A mobile hospital robot has a skirt close to the floor. This cover closes one rounded corner of it and comes off separately. Datum: robot centre, x right, y forward, z from the floor.

- Continue the skirts' outer faces, y = −350 and x = 325, round an R60 corner.
- The rear skirt ends at x = 213.5 and the side skirt at y = −239.5. The side skirt's upper part comes down to z = 146. Leave 1 mm gaps.
- Lower edge at z = 50.
- Brackets stand 1.52 mm inside the outer faces, with M4 threads at x = 224 on the rear and y = −250 on the side, each at z = 90 and 115.
- It meets mops, disinfectant and trolley knocks, and carries no weight.
- Each robot has two, at opposite corners: 40 a year.

The brackets' position settles the thickness: 1.52 mm sheet brings the outside flush. Aluminium 5052-H32 rolls to this radius without trouble and, painted, stands wet cleaning. At 40 a year a laser-cut blank and one rolled bend need no tool of their own.

The cover runs from x = 214.5 round to y = −240.5 and is 95 mm high, z = 50 to 145, which leaves the 1 mm gaps. The bend is R60 outside and 58.48 inside.

Four 4.5 mm holes take the M4 screws. They lie 9.5 mm from the end edges and about 40 mm from the start of the bend, so they can be cut in the flat blank and stay round.

The part in CadQuery (millimetres):

```python
"""Right corner."""

import cadquery as cq

SKIN_T = 1.52
CLEAR = {3: 3.4, 4: 4.5, 5: 5.5, 6: 6.6, 8: 9}  # clearance holes, ISO 273
SEAM = 1
WIDTH, CORNER = 650, 60
LENGTH = 700
HALF_X, HALF_Y = WIDTH / 2, LENGTH / 2
SKIRT_Z = 50
CORNER_TOP = 145
END_SEAM = 214
SIDE_SEAM = 240
SKIRT_SCREW_Z = (90, 115)
BRACKET_PITCH = 20


def corner_screws(d, depth):
    rear = (
        cq.Workplane("XZ", origin=(0, -HALF_Y, 0))
        .pushPoints([(END_SEAM + BRACKET_PITCH / 2, z) for z in SKIRT_SCREW_Z])
        .circle(d / 2)
        .extrude(-depth)
    )
    side = (
        cq.Workplane("YZ", origin=(HALF_X, 0, 0))
        .pushPoints([(-SIDE_SEAM - BRACKET_PITCH / 2, z) for z in SKIRT_SCREW_Z])
        .circle(d / 2)
        .extrude(-depth)
    )
    return rear, side


def wrap(start_x, end_y, low, high):
    """A skin that follows the body's rounded corners."""
    return (
        cq.Workplane("XY", origin=(0, 0, low))
        .moveTo(start_x, -HALF_Y)
        .lineTo(HALF_X - CORNER, -HALF_Y)
        .tangentArcPoint((HALF_X, CORNER - HALF_Y), relative=False)
        .lineTo(HALF_X, end_y)
        .lineTo(HALF_X - SKIN_T, end_y)
        .lineTo(HALF_X - SKIN_T, CORNER - HALF_Y)
        .tangentArcPoint((HALF_X - CORNER, SKIN_T - HALF_Y), relative=False)
        .lineTo(start_x, SKIN_T - HALF_Y)
        .close()
        .extrude(high - low)
    )


cover = wrap(END_SEAM + SEAM / 2, -SIDE_SEAM - SEAM / 2, SKIRT_Z, CORNER_TOP)
for holes in corner_screws(CLEAR[4], SKIN_T):
    cover = cover.cut(holes)

result = cover
```
